Hirers tie cases and fittings to the deck of a delivery robot, and need somewhere to fix them at any point along its length. Two of these run along the deck, left and right; that makes 600 a year.

Datum: the rail's middle, on top of the deck. The deck is 3 mm steel over a 3 mm flange, with M4 press nuts under the flange at 84 mm ahead and behind. The deck's straight edge is 15 mm outboard. Its rounded corners begin 165 mm ahead and 175 mm behind.

Fittings use standard slot 6 T-nuts, which must slide past the fixing points. A 60 kg case may rest on both rails: 300 N down on each, and about 40 N along each in an emergency stop. Indoor, with daily handling and scraping.

Standard 20 x 10 slot profile in 6063-T6 already has the T-slot the fittings need, so I saw it to length and drill it. Milling a slot from solid bar would cost more and gain nothing.

A length of 310 mm keeps both ends off the deck's rounded corners. At 20 mm wide, the rail stays 5 mm inside the deck's edge.

The fixing screws would normally block the slot. Here they are countersunk M4 in the slot's floor, 84 mm each side of the middle. The floor is 4.5 mm thick and the countersink 9 mm wide, so the heads lie flush and T-nuts slide over them. The lips are opened to 9 mm at those two points to let the heads in.

An M4 x 14 screw passes 4.5 mm of rail and 6 mm of steel, and fills the press nut. The lips are 1.8 mm thick with 3.7 mm of room below. The two 4 mm bores belong to the profile.

CAD program (build123d, mm):

```python
"""Deck rail."""

from build123d import *

CLEAR = {2.5: 2.7, 3: 3.4, 4: 4.5, 5: 5.5, 6: 6.6}  # clearance hole by thread
T_SLOT, T_LIP, T_ROOM, T_DEPTH = 6, 1.8, 11, 5.5  # slot 6 profile: mouth, lip, width behind the lips, depth
RAIL_L, RAIL_W, RAIL_H, RAIL_SCREW_X, RAIL_BORE, RAIL_BORE_PITCH = 310, 20, 10, 84, 4, 14
RAIL_BORE_Z, RAIL_FLANK, RAIL_SINK_D = 3, 1.2, 9  # the screws' heads lie flush in the slot's floor, so that T-nuts pass

with BuildPart() as rail:
    with BuildSketch(Plane.YZ) as section:  # 20 x 10 profile, slot 6
        Rectangle(RAIL_W, RAIL_H, align=(Align.CENTER, Align.MIN))
        fillet(section.vertices(), 1)
        lip, floor = RAIL_H - T_LIP, RAIL_H - T_DEPTH
        half = [(T_SLOT / 2, RAIL_H), (T_SLOT / 2, lip), (T_ROOM / 2, lip), (T_ROOM / 2, floor + RAIL_FLANK), (T_ROOM / 2 - RAIL_FLANK, floor)]
        Polygon(*[(-y, z) for y, z in half], *half[::-1], align=None, mode=Mode.SUBTRACT)
        with Locations((0, RAIL_BORE_Z)), GridLocations(RAIL_BORE_PITCH, 0, 2, 1):
            Circle(RAIL_BORE / 2, mode=Mode.SUBTRACT)
    extrude(amount=RAIL_L / 2, both=True)
    with Locations((0, 0, floor)), GridLocations(2 * RAIL_SCREW_X, 0, 2, 1):
        CounterSinkHole(CLEAR[4] / 2, RAIL_SINK_D / 2, counter_sink_angle=90)  # the head passes the lips

result = rail.part
```
